At the left end of a drive tray's front, a cover shows two lamps and hides the lever's pivot. In mm: x right and z up from the tray's centre, y back from the housing's front face.

- Housing: 80 wide, 16 high, walls 1.3. Windows 7 × 3.2 in roof and floor at x −23.4, y 6. Its left side is open to y 16.5, with notches 0.6 deep in roof and floor from y 13.65.
- Two light pipes, 1.3 × 1.6, end at x −37.6, z ±5, y −6.6.
- Lever: turns 50° about x −33.2, y 5.7. Its neck sweeps outside radius 15.8; its heel, z ±3.3, sweeps inside radius 10.8 and out to the left. Its spoke, z ±3.3, joins pivot and neck, where it stands in to radius 15.5; with the lever open it crosses the cap's right side, as far forward as y −3.6.
- Room: x no further than −44.4, y no further than −20.
- Fitted from the front without tools or screws, after the pipes.
- V-0 plastic; 200,000 a year.

Everything here follows from the lever's swing. The cap's right side is an arc of radius 14.8 about the pivot, 1 inside the sweeping neck, and a notch 7.6 high at the rear lets the heel out to the left and the spoke in at the right.

It is injection moulded in PC-ABS V0, which is tough enough to snap in. Two barbed tongues, 6.6 wide, catch in the housing's windows, and two long barbed arms catch in the notches at its left side. Held at both ends, the cap cannot be levered off by one corner.

The front is stepped back at the lamps, so the pipes end just behind it. A funnel behind each window narrows from 2.2 × 3 to 1.7 × 2 and leads the pipe's tip in as the cap goes on. The front's flat panel is sunk 0.3.

The model, in CadQuery:

```python
"""Indicator cap."""

from math import radians, tan
import cadquery as cq

HEIGHT = 16
TOP = HEIGHT / 2
BEZEL_X = 42.9  # cap and handle stand over the bay's edge
WALL, PLAY, EDGE_R = 1.3, 0.1, 0.4
DRAFT = 0.6
LAMP_X = -37.6
LAMP_Z = 5
PIVOT = (-33.2, 5.7)
SNAP_W = 3.2
SNAP_X = 23.4
SNAP_Y = 6
TOE_WINDOW_TO, TOE_WINDOW_Z = 16.5, 3.8
CAP_R, CAP_FRONT, CAP_STEP_X, CAP_STEP_Y = 14.8, -7.4, -36.2, -6.9
PANEL_X, PANEL_Z, PANEL_DEPTH = (-34.4, -27.6), 6.8, 0.3
LAMP_WINDOW = 1.7, 2
FUNNEL, FUNNEL_L = (2.2, 3), 0.8
SLIT_X, SLIT_DEPTH, HEEL_NOTCH = (-41.6, -40.8), 4.6, 4.2
TONGUE_W, TONGUE_Z, TONGUE_BARB = 6.6, 5.7, 0.5
BARB, BARB_LAND, BARB_L = 0.6, 0.5, 2.6
CAP_CATCH_Y, CAP_ROOF = SNAP_Y - SNAP_W / 2 + PLAY / 2, TOP - WALL - PLAY
ARM_X, ARM_CATCH_Y = (-40, -38.8), TOE_WINDOW_TO - BARB_L - 2 * PLAY


def patch(u0, u1, v0, v1, r=0):
    """A rectangle between limits, as a sketch."""
    sketch = cq.Sketch().push([((u0 + u1) / 2, (v0 + v1) / 2)]).rect(u1 - u0, v1 - v0).reset()
    return sketch.vertices().fillet(r).reset() if r else sketch


def at_y(y):
    """The x-z plane at y; it extrudes toward the front."""
    return cq.Workplane("XZ", origin=(0, y, 0))


def pocket(x0, x1, z, depth):
    """A drafted block from the rear face toward the front, z to either side of the middle."""
    return at_y(0).placeSketch(patch(x0, x1, -z, z)).extrude(depth, taper=DRAFT)


def cap_room():
    """The hollow of the cap, the notches for heel and spoke, the slit behind its lip and the pipes' funnels, open to the rear."""
    inside = CAP_STEP_Y + WALL
    left = WALL - BEZEL_X
    # the hollow leaves the roots of the arms standing
    room = (
        pocket(left, 0, TOE_WINDOW_Z, -inside)
        .union(pocket(left, ARM_X[0], TOP - WALL, -inside))
        .union(pocket(ARM_X[1], CAP_STEP_X, TOP - WALL, -inside))
        .union(pocket(ARM_X[1], 0, TONGUE_Z, -inside))
        .intersect(cq.Workplane("XY").center(*PIVOT).circle(CAP_R - WALL).extrude(TOP, both=True))
        .union(pocket(-BEZEL_X - WALL, 0, TOE_WINDOW_Z, HEEL_NOTCH))
        .union(pocket(*SLIT_X, TOP + WALL, SLIT_DEPTH))
    )
    for z in (-LAMP_Z, LAMP_Z):
        funnel = (
            cq.Workplane("XZ", origin=(LAMP_X, inside, z))
            .rect(*FUNNEL)
            .workplane(offset=FUNNEL_L)
            .rect(*LAMP_WINDOW)
            .loft()
        )
        room = room.union(funnel)
    return room


def snap_hook(under, catch, barb):
    """The side of a hook that runs back under the body's roof."""
    tip, top = catch + BARB_L, CAP_ROOF - catch * tan(radians(DRAFT))
    return [(0, under), (tip, under + 2 * PLAY), (tip, top - PLAY), (catch + BARB_LAND, top + barb), (catch, top + barb), (catch, top),
            (BARB, CAP_ROOF), (0, CAP_ROOF + BARB / 2)]


room, beyond = cap_room(), -BEZEL_X - WALL
hooks = [(-SNAP_X - TONGUE_W / 2, TONGUE_W, snap_hook(TONGUE_Z, CAP_CATCH_Y, TONGUE_BARB)),
         (ARM_X[0], ARM_X[1] - ARM_X[0], snap_hook(TOE_WINDOW_Z, ARM_CATCH_Y, BARB))]

# round about the pivot on the handle's side, stepped back at the lamps
step = (
    cq.Workplane("XY")
    .polyline([(beyond, CAP_STEP_Y), (CAP_STEP_X, CAP_STEP_Y), (CAP_STEP_X + 4, CAP_STEP_Y - 4), (beyond, CAP_STEP_Y - 4)])
    .close()
    .extrude(HEIGHT, both=True)
)
side_view = (
    cq.Workplane("XY")
    .center(*PIVOT)
    .circle(CAP_R)
    .extrude(HEIGHT, both=True)
    .union(cq.Workplane("XY").placeSketch(patch(beyond, PIVOT[0], CAP_FRONT - WALL, 0)).extrude(HEIGHT, both=True))
    .cut(step)
)

panel = at_y(CAP_FRONT).placeSketch(patch(*PANEL_X, -PANEL_Z, PANEL_Z, EDGE_R)).extrude(-PANEL_DEPTH)
lamp_windows = at_y(CAP_FRONT).pushPoints([(LAMP_X, -LAMP_Z), (LAMP_X, LAMP_Z)]).rect(*LAMP_WINDOW).extrude(-WALL)

cap = (
    at_y(0)
    .placeSketch(patch(-BEZEL_X, 0, -TOP, TOP, 2 * EDGE_R))
    .extrude(-CAP_FRONT, taper=DRAFT)
    .intersect(side_view)
    .cut(room)
    .cut(panel)
    .cut(lamp_windows)
)
for x, width, hook in hooks:  # tongues snap into the body's left windows, arms into its side
    upper = cq.Workplane("YZ", origin=(x, 0, 0)).polyline(hook).close().extrude(width)
    cap = cap.union(upper).union(upper.mirror("XY"))

result = cap
```
